A small servo lifts the pen of a plotter, and this part fixes it to the flat back of an upright post. Take the lower of two M4 screws in the post as the datum; the other is 16 mm above it, and the post's edge is 4 mm to the right. The servo's output must sit 10.5 mm right and 31 mm below. Its body is 12.2 × 22.8 mm, upright, with its middle 5.3 mm above the output, and its ears take M2 screws 27.8 mm apart. At stall the horn's tip pushes up with 13 N, 22 mm right of the M4 screws. A lever swings 7 mm behind the post, and a pivot nut sits on the post 16 mm left and 16 mm below. Dry indoor use; 2,000 a year.

The servo hangs beside the post and below the screws, so a flat plate 25 × 66 mm reaches both. At 3 mm thick it leaves 4 mm before the lever for the M2 nuts. It is cut from acrylic by laser, since a single outline at this number doesn't repay a press tool.

The window is 12.6 × 23.2 mm, 0.2 mm larger than the body on each side. The ear screws lie so close to its ends that separate holes would leave a web of only 1.2 mm. Instead a 2.2 mm slot runs through the window and leaves an open notch above and below it.

The horn's push turns the plate with 13 × 22 = 286 N mm. The M4 screws, 16 mm apart, take that as 18 N each. The rims round the servo are at least 3.2 mm, right of the window, and 3.3 mm under the lower notch. The left edge stays 5 mm from the M4 screws and so clears the pivot nut.

The model, in FreeCAD:

```python
"""Servo plate. x runs right and y up; the lower M4 screw, the datum, is at x = 8, y = 72."""

import FreeCAD as App
import Part
from FreeCAD import Vector

GRID = 8                      # hole pitch in plates and brackets
BEAM_PITCH = 2 * GRID         # hole pitch along a beam
HOLE = 4.1                    # grid hole for M4
WIDE, THIN = 24, 8            # beam sections: 24 x 24, 8 x 24 and 8 x 8
PLATE_L, PLATE_R = 48, 2
ACRYLIC = 3
BLOCK_AXIS = 11
M2_CLEAR = 2.2
SERVO_L = 22.8
SERVO_W = 12.2
SERVO_HOLES = 27.8
SERVO_OFFSET = 5.3
FOOT_T = 2
FRAME_Z = FOOT_T + PLATE_L - GRID               # underside of the frame
SLOT_Z = FRAME_Z + WIDE / 2
Y_ROD_Z = SLOT_Z + GRID
SHOE_Z = Y_ROD_Z + BLOCK_AXIS
X_ROD_Z = SHOE_Z + THIN + WIDE - GRID / 2
DECK_Z = X_ROD_Z + BLOCK_AXIS
X_SWITCH_Z = DECK_Z - 2 * BEAM_PITCH
PIVOT_Z = DECK_Z - GRID - 3 * BEAM_PITCH
SERVO_X, SERVO_Z = 18.5, PIVOT_Z - 15           # its output; the gear cover leaves the lever room to sink as the pen follows the paper
SERVO_PLATE_X, SERVO_PLATE_Z = (3, 28), (SERVO_Z - 13, X_SWITCH_Z + 14)

(left, right), (low, high) = SERVO_PLATE_X, SERVO_PLATE_Z
plate = Part.makeBox(right - left, high - low, ACRYLIC, Vector(left, low, 0))
corners = [e for e in plate.Edges if e.BoundBox.ZLength > ACRYLIC / 2]
plate = plate.makeFillet(PLATE_R, corners)

# window of a 9 g servo
x, y = SERVO_X, SERVO_Z + SERVO_OFFSET
w, l = SERVO_W + 0.4, SERVO_L + 0.4
plate = plate.cut(Part.makeBox(w, l, ACRYLIC, Vector(x - w / 2, y - l / 2, 0)))

r = M2_CLEAR / 2
bottom, top = y - SERVO_HOLES / 2, y + SERVO_HOLES / 2
slot = Part.Wire([
    Part.LineSegment(Vector(x + r, bottom, 0), Vector(x + r, top, 0)).toShape(),
    Part.Arc(Vector(x + r, top, 0), Vector(x, top + r, 0), Vector(x - r, top, 0)).toShape(),
    Part.LineSegment(Vector(x - r, top, 0), Vector(x - r, bottom, 0)).toShape(),
    Part.Arc(Vector(x - r, bottom, 0), Vector(x, bottom - r, 0), Vector(x + r, bottom, 0)).toShape(),
])
plate = plate.cut(Part.Face(slot).extrude(Vector(0, 0, ACRYLIC)))

for hole_y in (X_SWITCH_Z - GRID, X_SWITCH_Z + GRID):
    plate = plate.cut(Part.makeCylinder(HOLE / 2, ACRYLIC, Vector(GRID, hole_y, 0)))

result = plate
Part.show(result)
```
